At each end of a drone's spray lance, a fitting must join a steel pressure pipe and its aluminium sheath to a standard water coupling, which takes 300 fittings a year. The sheath is 14.29 mm outside; the pipe, 9.525 mm outside with a 5.5 mm bore, stands 10 mm out of it with a 3/8-24 UNF thread, and the coupling has a female G1/4 port, 11.5 mm deep with a flat floor. Water with detergent runs at 280 bar and up to 15 l/min, and a knock of 50 N sideways acts on the nozzle about 50 mm beyond the port's mouth.

Pressure, threads and detergent point to 303 stainless, turned from both ends of the bar.

The body is 18 mm across and 32 mm long. It starts with a 14.4 mm socket, 12 mm deep, in which the sheath is glued. Behind it 14 mm of 3/8-24 thread take the pipe's 10 mm. A parallel thread leaks by itself, so this one is filled with anaerobic hydraulic sealant, which must cure before pressure comes on. A 5 mm bore carries the water at 13 m/s.

The other end is a G1/4 spigot, 12 mm long. As the port is only 11.5 mm deep, the nose meets its floor before the shoulder touches, metal to metal. Inside the nose a recess, 9.2 mm wide and 1.15 mm deep, encloses an O-ring of 1.5 mm cord, squeezed by 23 %, so pressure can't push it out.

The smallest outside diameter is the 11.2 mm neck behind the thread. Pressure on the recess loads the G1/4 thread with 1.9 kN, but the neck feels only the pressure on its 5 mm bore, 0.55 kN or 7 MPa, and the knock adds about 19 MPa. Two flats, 16 mm apart, take a spanner.

CAD program (build123d, mm):

```python
"""Lance ferrule."""

from build123d import *

SIDES = (1, -1)
LANCE_BORE = 14.4
LINER_D = 9.525
G14_D = 13.157
G14_L = 12
WATER_D = 5
PORT_GLAND = (9.2, 1.15)
FERRULE_D, FERRULE_L, FERRULE_SOCKET, FERRULE_THREAD, FERRULE_FLATS = 18, 32, 12, 26, (16, 10)
UP = (Align.CENTER, Align.CENTER, Align.MIN)


def aim(point, z, x=None):
    """The place at a point whose z axis points that way."""
    return Plane(origin=point, x_dir=x, z_dir=z).location


def outline(corners):
    """A sketch through corners (x, y) or (x, y, radius)."""
    if sum(a[0] * b[1] - a[1] * b[0] for a, b in zip(corners, [*corners[1:], corners[0]])) < 0:
        corners = corners[::-1]
    with BuildSketch() as flat:
        Polygon(*[c[:2] for c in corners], align=None)
        for x, y, radius in (c for c in corners if len(c) > 2):
            fillet(flat.vertices().sort_by_distance((x, y, 0))[0], radius)
    return flat.sketch


def profile(corners):
    """The half section (diameter, z) of a round piece."""
    return Plane.XZ * outline([(c[0] / 2, *c[1:]) for c in corners])


X = Vector(1, 0, 0)
Y = Vector(0, 1, 0)
FERRULE_END, FERRULE_RELIEF, FERRULE_CORE = FERRULE_L + G14_L, (11.2, 3), 8.5

(neck, relief), (gland, deep) = FERRULE_RELIEF, PORT_GLAND
with BuildPart() as part:
    revolve(profile([(FERRULE_D - 1, 0), (FERRULE_D, 0.5), (FERRULE_D, FERRULE_L - 0.5), (FERRULE_D - 1, FERRULE_L), (neck, FERRULE_L),
                     (neck, FERRULE_L + relief), (G14_D, FERRULE_L + relief), (G14_D, FERRULE_END - 0.9), (G14_D - 1.8, FERRULE_END),
                     (gland, FERRULE_END), (gland, FERRULE_END - deep), (WATER_D, FERRULE_END - deep),
                     (WATER_D, FERRULE_THREAD + 2), (FERRULE_CORE, FERRULE_THREAD + 2), (FERRULE_CORE, FERRULE_THREAD),
                     (LINER_D, FERRULE_THREAD), (LINER_D, FERRULE_SOCKET),
                     (LANCE_BORE, FERRULE_SOCKET), (LANCE_BORE, 0.4), (LANCE_BORE + 0.8, 0)]), Axis.Z)
    with Locations([aim((s * FERRULE_FLATS[0] / 2, 0, FERRULE_L), X * s, Y) for s in SIDES]):
        Box(FERRULE_D, 2 * FERRULE_FLATS[1], 2, align=UP, mode=Mode.SUBTRACT)  # spanner flats

result = part.part
```
